A hobby servo needs a cover to close its electronics bay from below. Take the middle of the servo's underside as datum, z up. The body above is 39 x 20 mm with 1.2 mm walls, and its lower edge lies at z 2, rising to z 3.6 beyond x ±15.4. Four 2 mm screws at x ±17.3, y ±7.7 pull the cover on; their heads are 3.5 mm across and 1.2 high and may not stand below z 0. A circuit board, 28.1 x 17.1 mm with an 8.3 mm wide tongue to x -17.5, has its underside at z 3.5 with solder points down to z 2.3, and a foam pad has to be pressed against it from the cover. At the +x end a soft lead sleeve, 4.9 x 2.7 mm, crosses the wall centred on z 3.6 and has to be squeezed slightly. Glow fuel and 60 C are normal, and 200,000 are needed a year.

The screw heads decide the corners. Each corner is stepped up 1.2 mm, so the heads end level with the underside, and 2.4 mm of solid material is left for them to clamp. The cover therefore seats at its ends, where the screws are, and along the sides I leave 0.1 mm so that it cannot rock there.

The floor is 1.2 mm thick, which puts it 1.1 mm below the lowest solder points. Along the sides a lip, 0.95 mm thick, enters the body by 1 mm with 0.1 mm of clearance and stops 0.5 mm short of the board. The lower half of the sleeve's opening is cut into the end wall, 0.1 mm tight on each side, so closing the cover grips the sleeve and the mould needs no slide.

Glass-filled nylon resists the fuel, and a two-plate mould parted along the stepped edge forms the whole piece.

The model, in CadQuery:

```python
"""Bottom cover."""

import cadquery as cq

LENGTH = 39
WIDTH = 20
CORNER = 2
DRAFT, EDGE = 0.5, 0.5
WALL = 1.2
LEAD_IN = 0.3
PLAY = 0.1
BASE_SEAM = 2
END_SEAM = 3.6
NOTCH_X, NOTCH_H = 15.4, 1.2  # the cover steps up at its corners, over the screw heads
NOTCH_Y = 5.6
SCREW_X, SCREW_Y, POST_R = 17.3, 7.7, 2.1
SCREW_CLEAR = 2.2
LIP_W = 0.95
ROOT = 0.3
TRAY_X, TRAY_Y, TRAY_LIP = 14.3, 4.4, 3  # inside corners of the bottom cover, and the top of its lip
SLEEVE_W = 4.9
SLEEVE_H = 2.7
SLEEVE_CORNER = 0.6
SLEEVE_SQUEEZE = 0.1  # on each side, in the closed case
CORNERS = [(sx * SCREW_X, sy * SCREW_Y) for sx in (1, -1) for sy in (1, -1)]
UP = (True, True, False)


def level(z):
    return cq.Workplane("XY", origin=(0, 0, z))


def outside(e):
    c = e.Center()
    return abs(c.y) > WIDTH / 2 - CORNER / 2 or abs(c.x) > LENGTH / 2 - CORNER / 2


def sleeve_window():
    """The opening for the lead sleeve, half in the middle case and half in the cover."""
    return (
        cq.Workplane("YZ", origin=(LENGTH / 2 - 2 * WALL, 0, END_SEAM))
        .rect(SLEEVE_W - 2 * SLEEVE_SQUEEZE, SLEEVE_H - 2 * SLEEVE_SQUEEZE)
        .extrude(LENGTH)
        .edges("|X")
        .fillet(SLEEVE_CORNER - SLEEVE_SQUEEZE)
    )


lip = WIDTH / 2 - WALL - PLAY
cover = (
    cq.Workplane("YX", origin=(0, 0, END_SEAM))
    .placeSketch(cq.Sketch().rect(WIDTH, LENGTH).vertices().fillet(CORNER))
    .extrude(END_SEAM, taper=DRAFT)
)

# notches for the screw heads
notches = (
    level(0)
    .rarray(2 * NOTCH_X + WIDTH, 2 * NOTCH_Y + WIDTH, 2, 2)
    .rect(WIDTH, WIDTH)
    .extrude(NOTCH_H)
    .edges("|Z")
    .fillet(POST_R)
)
cover = (
    cover.cut(notches)
    .edges()
    .filter(lambda e: min(abs(e.Center().z), abs(e.Center().z - NOTCH_H)) < 1e-3 and outside(e))
    .fillet(LEAD_IN)
)

# the side walls step in to a lip, which enters the middle case; the cover seats at its ends, where the screws are
side = (
    cq.Workplane("YZ")
    .polyline([
        (lip, BASE_SEAM - PLAY), (WIDTH, BASE_SEAM - PLAY), (WIDTH, END_SEAM), (lip - LEAD_IN, END_SEAM),
        (lip - LEAD_IN + 0.01, TRAY_LIP), (lip, TRAY_LIP - LEAD_IN),
    ])
    .close()
    .extrude(NOTCH_X + PLAY, both=True)
)
cover = cover.cut(side).cut(side.mirror("XZ"))
cover = cover.cut(level(TRAY_LIP).box(2 * TRAY_X, WIDTH, END_SEAM, centered=UP))  # the lip stays clear of the board

tray = (
    level(WALL)
    .box(2 * TRAY_X, 2 * (lip - LIP_W), END_SEAM - WALL, centered=UP)
    .union(level(WALL).box(LENGTH - 2 * WALL, 2 * TRAY_Y, END_SEAM - WALL, centered=UP))
    .edges("|Z")
    .fillet(EDGE)
    .faces("<Z")
    .edges()
    .fillet(ROOT)
)
cover = cover.cut(tray).cut(sleeve_window())
cover = cover.copyWorkplane(level(END_SEAM)).pushPoints(CORNERS).hole(SCREW_CLEAR)

result = cover
```
